- Holds the computer of a delivery robot above its servo drive, in a low bay that opens to the rear.
- Datum: top of the chassis plate, on the robot's centre line, at the computer's middle.
- Computer: 106 long × 130 wide × 45 high, 0.85 kg, feet for M4 on 60 × 142.
- Servo drive beneath: 31 high, 150 wide over its feet, its middle 12 mm further back. It needs air above it.
- Chassis plate: M4 threads on 60 × 210.
- Ceiling of the bay: 124 mm up.
- Shelf and computer must come out rearward together, without tools, to reach the drive.
- Shocks at door sills, taken as three times the weight.
- One per robot, 2,000 a year.

A top-hat section solves the removal. It is open at front and rear, so the shelf slides back over the drive with the computer still on it.

It is laser-cut and bent from 2 mm steel, then zinc plated. Inside it is 170 mm wide, and its crown lies 43 mm up, which leaves 12 mm of air over the drive. The computer's top then stands at 90 mm, well under the ceiling. Tripled, its weight is 25 N. At mid-span that gives 25 × 172 / 4 = 1.1 N m, or 18 MPa in a crown 90 mm long.

The feet reach 27 mm out from the inside of the legs. This sets the screws 18 mm off the legs, room for the heads of thumb screws and for fingers. Two millimetres hold too few turns of an M4 thread, so the crown has 5.4 mm holes for clinch nuts.

The part in CadQuery (millimetres):

```python
"""Computer shelf. Held by thumb screws. With the plugs pulled it slides out under their leads with the computer on it, and bares the servo drive.

Drawn in the robot's frame: x rearward, z up, origin on the floor midway between the drive wheels. The brief's datum lies at (138, 0, 120)."""

import cadquery as cq

CLEAR = {3: 3.4, 4: 4.5, 5: 5.5, 6: 6.6}  # ISO 273 medium
CLINCH = {3: 4.2, 4: 5.4, 5: 6.4, 6: 8.7}  # holes of self-clinching nuts, for sheet thinner than its screw

BASE_PLATE_Z = 116
BASE_PLATE_T = 4
BASE_TOP = BASE_PLATE_Z + BASE_PLATE_T
SHEET_T = 2
TAB_END = 7  # from a foot's screws to its outer edge
SHELF_X = 138
SHELF_L = 90
SHELF_HALF = 85
SHELF_Z = 163
SHELF_FOOT = 27
SHELF_SCREWS = (60, 2 * (SHELF_HALF + SHELF_FOOT - TAB_END))
COMPUTER_FEET = (60, 142)


def symmetric(half):
    """A closed outline from the corners of its right half, listed upward."""
    return [*half, *[(-u, v) for u, v in reversed(half)]]


def at_corners(*corners):
    """Picks the lengthwise edges at the given (y, z) corners, on both sides of the shelf."""
    return lambda e: (round(abs(e.Center().y), 3), round(e.Center().z, 3)) in corners


# Corners of the top-hat section
foot_end = SHELF_HALF + SHELF_FOOT
leg_in, leg_out = SHELF_HALF, SHELF_HALF + SHEET_T
foot_top = BASE_TOP + SHEET_T
crown_top = SHELF_Z + SHEET_T

outline = symmetric(
    [
        (leg_in, SHELF_Z),
        (leg_in, BASE_TOP),
        (foot_end, BASE_TOP),
        (foot_end, foot_top),
        (leg_out, foot_top),
        (leg_out, crown_top),
    ]
)

# Bent strip with an inside radius of one thickness
shelf = (
    cq.Workplane("YZ", origin=(SHELF_X, 0, 0))
    .polyline(outline)
    .close()
    .extrude(SHELF_L / 2, both=True)
)
shelf = shelf.edges("|X").filter(at_corners((leg_in, SHELF_Z), (leg_out, foot_top))).fillet(SHEET_T)
shelf = shelf.edges("|X").filter(at_corners((leg_out, crown_top), (leg_in, BASE_TOP))).fillet(2 * SHEET_T)

# Upright holes in the feet and the crown
shelf = (
    shelf.copyWorkplane(cq.Workplane("XY", origin=(SHELF_X, 0, crown_top)))
    .rarray(*SHELF_SCREWS, 2, 2)
    .hole(CLEAR[4])
)
shelf = (
    shelf.copyWorkplane(cq.Workplane("XY", origin=(SHELF_X, 0, crown_top)))
    .rarray(*COMPUTER_FEET, 2, 2)
    .hole(CLINCH[4])
)

result = shelf
```
